- The surface a wheelchair user leans on, fitted over an armrest bar.
- Datum: front end of the bar's top face, on its centre line. The bar is a 30 mm square tube, 290 mm long, with 2.5 mm end plugs.
- Screws (4.2 mm tapping, 13 mm long) come up through 4.5 mm holes in the bar's 2 mm top wall. One stands at 260 mm on the centre line, one at 30 mm and 8.5 mm toward the chair's outer side, clear of a tube below. Left and right arms mirror each other.
- On the right pad a switch box with a 38 x 68 mm base is taped on top, centred at 65 mm.
- Load: 760 N down at 30 mm.
- Bare forearms rest on it; no sharp edges.
- Make 2 a year, preferably alike.

Two pads a year do not pay for a mould, so they are printed in PA12 powder, standing on end. The body is 358 x 56 x 32 mm, with 10 mm rounding along the top and 22 mm at the corners. That leaves a 36 mm flat, nearly the full width of the switch box's base.

A groove 30.6 mm wide and 15 mm deep drops over the bar and takes hard side pushes. The screws feel them first: they have 0.15 mm of play a side in the bar's holes, the groove has 0.3 mm. It is 4 mm longer than the bar at each end, which clears the plugs.

Five pockets, open below, leave a 5 mm skin, about 4 mm along the rounded edges, 7 mm side walls and 14 mm cross ribs. Powder falls out of them freely. One rib stands right at the load: 760 / (14 x 30) = 1.8 MPa on the bar.

Screws bite 11 mm into 3.3 mm pilots. The front rib has two pilots, 8.5 mm to either side, so one pad fits both arms.

The model, in CadQuery:

```python
"""Arm pad, top up. x runs to the rear; the brief's datum, the front end of the bar's top face, lies at (55, 0, 15)."""

import cadquery as cq

PILOT = {2.9: 2.3, 4.2: 3.3}
ARM_BAR = (30, 30)
ARM_BAR_V, PAD_SCREWS, PAD_V, PAD_WIDE, PAD_THICK, PAD_SINK = (55, 345), (85, 315), (32, 390), 56, 32, 15
PAD_ASIDE = 8.5  # the front screw stands beside the tube below the bar, on the outer side of either arm
PAD_HOLES = [(PAD_SCREWS[0], PAD_ASIDE), (PAD_SCREWS[0], -PAD_ASIDE), (PAD_SCREWS[1], 0)]


def slab(x0, x1, wide, thick):
    """A block from x0 to x1, centred on y = 0 and standing on z = 0."""
    return cq.Workplane("XY", origin=(x0, 0, 0)).box(x1 - x0, wide, thick, centered=(False, True, False))


pad = (
    slab(*PAD_V, PAD_WIDE, PAD_THICK)
    .edges("|Z").fillet(22)
    .faces(">Z").edges().fillet(10)
    .faces("<Z").edges().fillet(4)
)

stations = [PAD_V[0] + 4, PAD_SCREWS[0], 160, 240, PAD_SCREWS[1], PAD_V[1] - 4]
for a, b in zip(stations, stations[1:]):
    pad = pad.cut(slab(a + 7, b - 7, PAD_WIDE - 2 * 7, PAD_THICK - 5).edges("|Z").fillet(12))

pad = pad.cut(slab(ARM_BAR_V[0] - 4, ARM_BAR_V[1] + 4, ARM_BAR[0] + 2 * 0.3, PAD_SINK))  # the ribs straddle the bar
pad = pad.cut(cq.Workplane("XY").pushPoints(PAD_HOLES).circle(PILOT[4.2] / 2).extrude(PAD_SINK + 13))

result = pad
```
